- Outer seal of a laboratory mixer's control panel. The user reads a display and lamps through it and presses a key through it.
- It lies on the flat floor of a recess: 67 mm high, 77.5 mm wide at the bottom, 70.5 mm at the top, corners of 3 mm radius.
- From the floor's centre (x, y in mm): display (0, 16.5), with a 32.4 x 15 mm window stuck to the part's back; lamps (-19, 20), (-19, 11.5), (0, -25.5); key (0, -0.5), 13.5 mm across, 0.1 mm below the floor, travel 0.25 mm; four sunk screw heads (±30.5, ±26.5).
- Rocker switch at (-15, -15.5), pushed in afterwards: its catches and key reach 10.75 mm from its centre. The lip of its soft cover, 24.6 mm across, presses on the panel.
- Encoder bush at (15, -15.5): 7 mm, sealed from behind, under a 24.5 mm knob.
- A dark mask is stuck on top.
- 3,000 a year; wiped daily with water or 70% ethanol.

Every opening in the panel is a way in for liquid, so one clear sheet runs unbroken over display, lamps, key and screw heads. Only the rocker and the encoder pass through it.

I use self-adhesive polyester film, which is clear, flexes repeatedly and stands wiping with alcohol. It is 0.15 mm thick, so the key's 0.25 mm stroke is felt through it. Bending stiffness grows with the cube of thickness: a 0.5 mm sheet would be (0.5 / 0.15)³ = 37 times as stiff.

The model shows no adhesive. It is a transfer tape, laid on the back with a 15 mm round punched out of it, centred on the key: the first press would otherwise stick the film to the key, which could then move only by stretching the narrow ring of film round it or tearing loose. 15 mm covers the 13.5 mm key with the film 0.4 mm off centre.

- **Outline:** 0.4 mm inside the recess all round, so that it lies flat when placed by hand.
- **Rocker hole:** 22.4 mm. A 21.6 mm hole would pass the catches and key, on centre, by only 21.6 / 2 - 10.75 = 0.05 mm, while the outline lets the film shift by 0.4 mm, and the rocker's 19.8 mm body has 0.2 mm of play each way in the panel's 20.2 mm hole. Off centre, the rocker's key would strike the film's edge. I ask the mask's designer for a 22.4 mm hole too, and both sheets are laid over a stepped plug that stands in the panel's rocker hole and is 22.2 mm across at the film. The film can then sit 0.1 mm off the plug's centre, and 22.4 / 2 - 0.1 - 10.75 - 0.2 = 0.15 mm is left for the plug's own play and the die's error. The cover's lip keeps (24.6 - 22.4) / 2 = 1.1 mm of film to press on all round.
- **Encoder hole:** 12 mm, clear of the bush and hidden under the knob.

The flat shape with two round holes and rounded corners suits a steel-rule die, a cheap tool for 3,000 a year.

The model, in build123d:

```python
"""Membrane."""

from build123d import *

CUT = Mode.SUBTRACT
PANEL_H = 67
PANEL_LOW = 77.5
PANEL_HIGH = 70.5
PANEL_R = 3
FILM = 0.15  # without its adhesive, which is left off a round of 15 at the key
FILM_INSET = 0.4
ROCKER_AT = (-15, -15.5)
KNOB_AT = (15, -15.5)
ROCKER_D = 20.2
FILM_HOLES = [(ROCKER_AT, ROCKER_D + 2.2), (KNOB_AT, 12)]  # the first clears the rocker's catches and key


def panel_outline(grow=0, above=0):
    with BuildSketch() as outline:
        low, high, half = PANEL_LOW / 2 + grow, PANEL_HIGH / 2 + grow, PANEL_H / 2 + grow
        Polygon((-low, -half), (low, -half), (high, half + above), (-high, half + above), align=None)
        fillet(outline.vertices(), PANEL_R + grow)
    return outline.sketch


def film(holes):
    with BuildSketch() as sheet:
        add(panel_outline(-FILM_INSET))
        for at, d in holes:
            with Locations(at):
                Circle(d / 2, mode=CUT)
    return sheet.sketch


with BuildPart() as part:
    extrude(film(FILM_HOLES), amount=FILM, dir=(0, 0, 1))

result = part.part
```
